Left and back walls of a winding machine's control cabinet, as one part; 50 a year. Wire dust outside, live parts inside.

- Frame: 472 x 457 x 360 mm, 30 mm tube, corner radii 4 mm. The table overhangs it by 1.5 mm; finish flush. The other walls end 4 mm from its front left and back right edges.

Positions from the middle of the frame's side behind each wall, right and up, seen from outside:

- Left: touch panel 119 x 93 (-45, 85); clip-in fan 92 x 92 (120, -70); keyed 22 mm main switch (-155, 85) and emergency stop (130, 90); M16 gland (-105, -112) and socket (65, 90); M20 socket (-45, -15); M5 earth stud (-45, -95); 12 mm grommet (-92, -53); air regulator, two M5 screws 56 apart (-155, -15)
- Back: 6 mm square door rim, 392 x 280 inside, centred; hinges (-215, ±100) for a 2 kg door; the latch's cam grips behind the wall up to x = 203.

Most of this part is holes that must suit bought devices, so I cut them all by laser in the flat blank, then make one bend. The L is laid over the frame's back left corner and welded from inside. DC01 of 1.5 mm brings it flush with the table.

- **Door opening.** It is 392 x 280 mm, like the rim, with 12 mm corners. The frame is clear over 412 x 300 mm, so a 10 mm lip of sheet stands inside it. The latch's cam grips 7 mm of that lip and stays 3 mm off the tube.
- **Hinges.** The door pulls at one with 2 kg x 9.81 x 215 / 200 = 21 N. Both lie over the upright, which backs the sheet.
- **Main switch and emergency stop.** Their 22.5 mm holes have a notch 3.2 mm wide, so that the devices can't turn.
- **Earth stud.** It is pressed into a 5 mm hole before the shell goes on the frame, while a press still reaches it.

The model, in build123d:

```python
"""Rear shell."""

from build123d import *

CLEARANCE = {3: 3.4, 4: 4.5, 5: 5.5, 6: 6.6, 8: 9}
cabinet_l, cabinet_w, cabinet_h, corner_r = 475, 460, 360, 5
sheet_t = 1.5
tube_r = 4
frame_l, frame_w = cabinet_l - 2 * sheet_t, cabinet_w - 2 * sheet_t
shell_trim = sheet_t + tube_r  # the shells end where an upright's corner begins
opening_l = 392
opening_h = 280
opening_r = 12
device_hole = 22.5
device_notch = 3.2
device_across = 24.1
guard_at = (65, 90)
screen_at = (-45, 85)
screen_cutout = (119, 93)
isolator_at, emergency_at = (-155, 85), (130, 90)
station_at = (-45, -15)
station_d = 20
fan_at = (120, -70)
fan_cutout = 92
gland_at, gland_d, wall_stud_at = (-105, -112), 16, (-45, -95)
regulator_at, regulator_pitch = (-155, -15), 56
grommet_at, grommet_hole = (-92, -53), 12


def grid(dx, dy, at=(0, 0)):
    """The corners of a rectangle; a pair if one side is 0."""
    return [(at[0] + x, at[1] + y) for x in sorted({-dx / 2, dx / 2}) for y in sorted({-dy / 2, dy / 2})]


def shell_plan(rear):
    """Each shell has one bend, and is laid on the frame over that corner; they meet on the front left and the back right upright."""
    with BuildSketch() as plan:
        RectangleRounded(cabinet_l, cabinet_w, corner_r)
        RectangleRounded(frame_l, frame_w, corner_r - sheet_t, mode=Mode.SUBTRACT)
        with Locations((-shell_trim, shell_trim) if rear else (shell_trim, -shell_trim)):
            Rectangle(cabinet_l, cabinet_w, mode=Mode.INTERSECT)
    return plan.sketch


left_wall = Plane((-cabinet_l / 2, 0, 0), (0, -1, 0), (-1, 0, 0))
back_wall = Plane((0, cabinet_w / 2, 0), (-1, 0, 0), (0, 1, 0))

with BuildPart() as p:
    extrude(shell_plan(rear=True), cabinet_h / 2, both=True)
    with BuildSketch(back_wall):
        RectangleRounded(opening_l, opening_h, opening_r)
    extrude(amount=-sheet_t, mode=Mode.SUBTRACT)
    with BuildSketch(left_wall):
        with Locations(screen_at):
            Rectangle(*screen_cutout)
        with Locations(fan_at):
            Rectangle(fan_cutout, fan_cutout)
        with Locations(isolator_at, emergency_at):
            Circle(device_hole / 2)
            Rectangle(device_notch, device_across - device_hole / 2, align=(Align.CENTER, Align.MIN))
        for d, points in ((gland_d + 0.3, [gland_at, guard_at]), (station_d + 0.3, [station_at]), (5, [wall_stud_at]), (grommet_hole, [grommet_at]),
                          (CLEARANCE[5], grid(regulator_pitch, 0, regulator_at))):
            with Locations(points):
                Circle(d / 2)
    extrude(amount=-sheet_t, mode=Mode.SUBTRACT)

result = p.part
```
